Please design the rib that stiffens a tracked mower's undercarriage. A horizontal shelf, 62 mm wide and 4 mm thick, sticks out from the upright side plate of the body and rests on the track beam, whose near cheek is 48 mm out. Take the corner between shelf top and side plate as the datum; a weld runs along it.

The rib stands on the shelf, square to the side plate. When the machine drops onto one track, the beam pushes up with 800 N at this rib, 90 mm out from the plate.

The rubber track's near edge runs 15 mm from the side plate. Its upper run slopes down toward the front; where these ribs stand it passes at least 170 mm above the shelf, and it may sag by 15 mm. Mud and stones get in everywhere. There are four to a machine, so 2,000 a year.

The load is 800 N × 90 mm = 72 N m, which tries to fold the shelf upward. A rib 158 mm high spreads it up the side plate, so its top pushes on the plate with only about 0.5 kN (72 N m over 0.15 m).

It is a flat laser-cut piece of 4 mm S235, welded to shelf and plate. The foot ends 56 mm out from the plate. It reaches 8 mm past the beam's near cheek, so the load goes straight into the rib, and it stops 6 mm short of the shelf's edge to leave room for a weld round the toe.

The outer edge slopes in until the rib is 10 mm wide near the top. That is inside the track's edge at 15 mm, so a sagging track passes beside the tip without touching it. The inner corner is cut off by 6 mm to clear the weld between shelf and plate. The toe is 8 mm high, since a sharp point would burn away in welding.

The model, in FreeCAD:

```python
"""Gusset."""

import FreeCAD as App
import Part
from FreeCAD import Vector

PLATE = 4
BEAM_SHELF = (-222, 245, 62)
GUSSET_HEIGHT = 150
GUSSET_TIP = 10
shoulder = GUSSET_HEIGHT - 8
height = GUSSET_HEIGHT

foot = BEAM_SHELF[2] - 6
points = [
    Vector(0, 6, 0),
    Vector(6, 0, 0),
    Vector(foot, 0, 0),
    Vector(foot, 8, 0),
    Vector(GUSSET_TIP, shoulder, 0),
    Vector(GUSSET_TIP, height, 0),
    Vector(0, height + 8, 0),
]
profile = Part.Face(Part.makePolygon(points + [points[0]]))
rib = profile.extrude(Vector(0, 0, PLATE))

result = rib
Part.show(result)
```
